After a motor's core is wound, each slot's opening must be shut so that no wire can reach the rotor, which turns 0.4 mm inside the bore. The part is pushed in endways between the coils and a 0.25 mm film that already lines the slot. That film has two lips behind the opening, 3.2 mm apart, and leaves 9.1 mm between its side walls there. The slot is 29.8 mm long with its end plates. From copper to steel, the way over any surface must be at least 2.4 mm at 200 V. A motor has twelve slots, and 2,000 motors are built a year.

The insulation distance decides the width. At 8.4 mm the strip laps each lip of the liner by 2.6 mm. Pushed to one side it still laps 2.25 mm, and its 0.5 mm edge adds to the way round.

A flat strip is enough, because the lips carry it along its whole length. It is die cut from PET film 0.5 mm thick, twice the liner's thickness, so that it can be pushed through 30 mm of wound slot without folding. It is as long as the slot, 29.8 mm, so the opening is shut through both end plates too.

All four corners are cut off by 0.5 mm. Either end then leads in past the wires, and the strip has no wrong way round.

The part in CadQuery (millimetres):

```python
"""Slot wedge. It lies flat, with its length along x; its corners are cut off to lead it in."""

import cadquery as cq

LEAD_IN = 0.5
SHEET_T, SHEETS = 0.5, 50
STACK = SHEETS * SHEET_T
CREEPAGE = 2.4  # the least way from a live part to the frame, through air or over a surface
WEDGE_W, WEDGE_T = 8.4, 0.5  # shuts a slot's opening, and laps the liner's lips
CAP_T = CREEPAGE
LINER_L = STACK + 2 * CAP_T

wedge = (
    cq.Workplane("XY")
    .rect(LINER_L, WEDGE_W)
    .extrude(WEDGE_T)
    .edges("|Z")
    .chamfer(LEAD_IN)
)

result = wedge
```
